Needed: the strip that seals one upright edge of a clear pane in a chip screen, stops it rattling and still lets it slide.

Measured from the frame's face:

- The groove is 22.7 mm deep and 9.5 mm wide. Nibs 1.2 mm thick narrow its mouth to 8 mm.
- The pane is polycarbonate, 3 mm thick. It reaches 21 mm into the groove and is to have 0.9 mm more, free for growth.
- Top and bottom, the strip meets two other gaskets that leave 932 mm between them. Both corners should be pressed shut.
- The pane is pushed in dry by hand after the strip is fitted, and is changed every few years; the strip stays in the frame.
- Cutting fluid, 5 to 45 °C.
- 4,000 a year; no money for moulds.

A strip of constant section can be extruded and cut square. The material is black TPE of 60 Shore A, free of the ester plasticisers that craze polycarbonate.

The section is a U, 7.6 mm wide, that passes the 8 mm mouth. Barbs 0.8 mm wide snap in and catch 0.6 mm behind each nib, so the strip stays when the pane is drawn out. Shoulders 10.5 mm across lie on the frame and cover the mouth; the strip shows 3 mm, with bevelled edges.

The legs stand 5.6 mm apart and do not touch the pane. Only two 0.9 mm lips do, each bent 0.5 mm aside. They point into the groove, so they lead the pane in and let it slide. The back is 0.8 mm thick, which leaves 22.7 − 0.8 − 21 = 0.9 mm for growth.

At 937 mm the strip is 5 mm over length, and that keeps its ends pressed against the other gaskets in the cold too. TPE grows by roughly 0.15 mm per metre and kelvin, the aluminium frame by 0.023. From 20 down to 5 °C the strip shrinks 0.937 × 0.127 × 15 = 1.8 mm more than the frame, so with only 0.6 mm over length the corners would open by 1.2 mm in all. Of the 5 mm, some 3 mm is left at 5 °C, which also covers the tolerance of the cut. The strip is clipped into its upright first, where it can slide, and its ends are pushed inward by thumb as the frame is closed.

The part in CadQuery (millimetres):

```python
"""Window gasket."""

import cadquery as cq

HEIGHT = 1830
MID_RAIL_Z = 850
UPRIGHT_W = 28
RIB = 1.5  # the upright's side walls run on past the rails' ends and keep them from turning
RAIL_H = 28
WALL = 1.2
END_WALL = 3.8  # takes the countersink
MOUTH_W = 8  # between the nibs that hold the gasket
SHEET_T = 3
GASKET_W = 10.5
GASKET_PROUD = 3
GASKET_BEVEL = 1
GASKET_PLAY = 0.2  # to the nibs
GASKET_LEG = 1
GASKET_BACK = 0.8
BARB = 0.8
BARB_L = 2
LIP_T = 0.9
LIP_ROOT = 0.7  # above the frame
LIP_TIP = 2  # down in the groove
LIP_BEND = 0.5  # by which the sheet bends each lip aside
OVERLENGTH = 5  # of the upright strips, presses the corners shut; 1.8 of it goes when they shrink in the cold
RAIL_Z = (RAIL_H / 2, MID_RAIL_Z, HEIGHT - RAIL_H / 2)
SEAT = UPRIGHT_W - RIB  # the face that the rails and gaskets lie on
WINDOW_H = RAIL_Z[2] - RAIL_Z[1] - RAIL_H
UPRIGHT_GROOVE = SEAT - END_WALL
WINDOW_GASKET_L = WINDOW_H - 2 * GASKET_PROUD + OVERLENGTH


def gasket_section(depth):
    """U-channel; its shoulders lie on the frame at y = 0, its barbs catch under the nibs, its lips are drawn into the sheet."""
    outer = MOUTH_W / 2 - GASKET_PLAY
    inner, catch, tip = outer - GASKET_LEG, -WALL - GASKET_PLAY, SHEET_T / 2 - LIP_BEND
    half = [(outer - GASKET_BACK, -depth), (outer, GASKET_BACK - depth),
            (outer, catch - BARB_L), (outer + BARB, catch), (outer, catch), (outer, 0),
            (GASKET_W / 2, 0), (GASKET_W / 2, GASKET_PROUD - GASKET_BEVEL), (GASKET_W / 2 - GASKET_BEVEL, GASKET_PROUD),
            (inner, GASKET_PROUD), (tip, -LIP_TIP), (tip + LIP_T, -LIP_TIP), (inner, LIP_ROOT),
            (inner, GASKET_BACK - depth)]
    return half + [(-x, y) for x, y in reversed(half)]


length = WINDOW_GASKET_L
depth = UPRIGHT_GROOVE

result = cq.Workplane("YZ").polyline(gasket_section(depth)).close().extrude(length / 2, both=True)
```
